Every load and battery in a -48 V cabinet returns its current to one earthed positive bar, which site staff reach from the front, over other equipment. They cannot get a hand behind it. Datum: the bar's middle; x right, in mm.

- Ten load cables and one surge-arrester wire, M8 lugs up to 21 wide.
- Two battery cables and the main earth bond, M10 lugs up to 35 wide.
- Upright supply bar behind it, 50 wide and centred at x 40, with M8 bolts at 27.5 and 52.5.
- Insulators, M8, at x -235 and 235.
- Side walls at x -298.5 and 298.5.
- In service 500 A may pass between batteries and loads, at no more than 2 A/mm2; 600 A is the short-term top.
- 2,000 a year.

Since nobody can hold a nut behind the bar, each of the 14 cable positions gets a pressed-in nut. Those nuts need large holes, 10.5 mm for M8 and 14 mm for M10, and the larger ones set the section: 50 x 8 mm copper keeps (50 - 14) x 8 = 288 mm2, which is 1.74 A/mm2 at 500 A and 2.1 at the 600 A top.

The loads sit at the left, from x -200 to -2 at a 22 mm pitch, so 21 mm lugs lie side by side. The arrester is at 85. The M10 positions are at 120, 160 and 200, where a 40 mm pitch suits the wider lugs. The supply bar joins between the two groups.

Four 9 mm holes take the supply bar's and the insulators' bolts. The bar ends 15 mm past the insulators' bolts, 500 mm long in all. It is sawn from flat stock, drilled in a jig and tin plated for the lug faces.

The part in OpenSCAD (millimetres):

```openscad
// Return bar.

$fn = 96;

SIDES = [-1, 1];
CLINCH = [[3, 4.2], [5, 6.4], [6, 8.7], [8, 10.5], [10, 14]];  // holes for self-clinching nuts
BAR_W = 50;
BAR_T = 8;
BAR_BOLTS = 25;
RISER_X = 40;
RETURN_INSULATOR_X = 235;
RETURN_LUGS = [[8, [each [-200 : 22 : -2], 85]], [10, [120, 160, 200]]];  // ten loads and the arrester; two batteries and the earth bond

function pair(x, y, dx) = [for (s = SIDES) [x + s * dx / 2, y]];

// [diameter, points]
holes = [
    [9, concat(pair(0, 0, 2 * RETURN_INSULATOR_X), pair(RISER_X, 0, BAR_BOLTS))],
    for (lug = RETURN_LUGS) [lookup(lug[0], CLINCH), [for (x = lug[1]) [x, 0]]]
];

linear_extrude(BAR_T)
    difference() {
        square([2 * (RETURN_INSULATOR_X + 15), BAR_W], center = true);
        for (h = holes, p = h[1])
            translate(p) circle(d = h[0]);
    }
```
